A stepper motor turns the wheels of a solder-wire feeder through this gear. Heights are from the front face of the plate that the motor is mounted behind.
- Motor shaft: 5 mm, ending at 22 mm, with a flat 2 mm from the axis from height 7 upward.
- Driven gear: module 0.5, 25 teeth, 20° pressure angle, 4 mm wide from height 5 to 9. Its axis is 12.5 mm away.
- Ratio: one to one.
- Torque: 0.3 N m running at 166 rpm, 0.4 N m at most, in both directions.
- An earthing wire rubs on the shaft below height 2.
- It must come off the shaft for service.
- 500 wanted a year.

Ratio and centre distance settle the teeth: 25 of module 0.5. At 0.4 N m the tooth force is 0.4 / 0.00625 = 64 N. Over the 4 mm of shared width that bends a tooth at about 95 MPa, which C45 carries without hardening. The blank is turned and reamed, then hobbed and nickel plated.

The toothed part is 5 mm wide and overlaps the driven gear by 0.5 mm at each side, so small errors in height cost no contact.

The hub is 10.4 mm across, below the 11.25 mm root circle, so the hob runs out freely. It brings the length to 11 mm and holds an M3 set screw 8 mm up, where the shaft has its flat. From flat to hub surface is 3.2 mm, so a 3 mm screw ends below the surface.

The model, in CadQuery:

```python
"""Pinion. Here z = 0 is its toothed end, which stands at height 4.5 on the motor shaft; z points away from the motor."""

from math import acos, cos, pi, radians, sin, tan
import cadquery as cq

LEAD = 0.3
MODULE, TEETH, BACKLASH = 0.5, 25, 0.05
MESH = MODULE * TEETH
MOTOR_SHAFT_D = 5
PINION_W = 5
PINION_HUB_D = 10.4
PINION_L = 11
PINION_SCREW_H = 8


def gear_outline():
    """Involute teeth, 20 degrees, one tooth on +x."""
    pitch_r, pressure = MESH / 2, radians(20)
    base_r, root_r, tip_r = pitch_r * cos(pressure), pitch_r - 1.25 * MODULE, pitch_r + MODULE
    half_at_base = (pi * MODULE / 2 - BACKLASH) / MESH + tan(pressure) - pressure
    radii = [base_r + (tip_r - base_r) * (k / 4) ** 1.5 for k in range(5)]
    flank = [(r, half_at_base - tan(acos(base_r / r)) + acos(base_r / r)) for r in radii]
    step = 2 * pi / TEETH

    def point(r, a):
        return (r * cos(a), r * sin(a))

    outline = cq.Workplane("XY").moveTo(*point(root_r, -half_at_base))
    for k in range(TEETH):
        mid = k * step
        rising = [point(r, mid - a) for r, a in flank]
        falling = [point(r, mid + a) for r, a in flank[::-1]]
        outline = (
            outline.lineTo(*rising[0])
            .spline(rising[1:], includeCurrent=True)
            .threePointArc(point(tip_r, mid), falling[0])
            .spline(falling[1:], includeCurrent=True)
            .lineTo(*point(root_r, mid + half_at_base))
            .threePointArc(point(root_r, mid + step / 2), point(root_r, mid + step - half_at_base))
        )
    return outline.close()


hub = cq.Workplane("XY", origin=(0, 0, PINION_W)).circle(PINION_HUB_D / 2).extrude(PINION_L - PINION_W)
screw_hole = cq.Workplane("YZ", origin=(0, 0, PINION_SCREW_H)).circle(3 / 2).extrude(PINION_HUB_D)

result = (
    gear_outline()
    .extrude(PINION_W)
    .union(hub)
    .faces(">Z")
    .workplane(origin=(0, 0, 0))
    .hole(MOTOR_SHAFT_D + 0.02)
    .faces(">Z")
    .edges()
    .chamfer(LEAD)
    .faces("<Z")
    .edges(cq.selectors.RadiusNthSelector(0))
    .chamfer(LEAD)
    .cut(screw_hole)
)
```
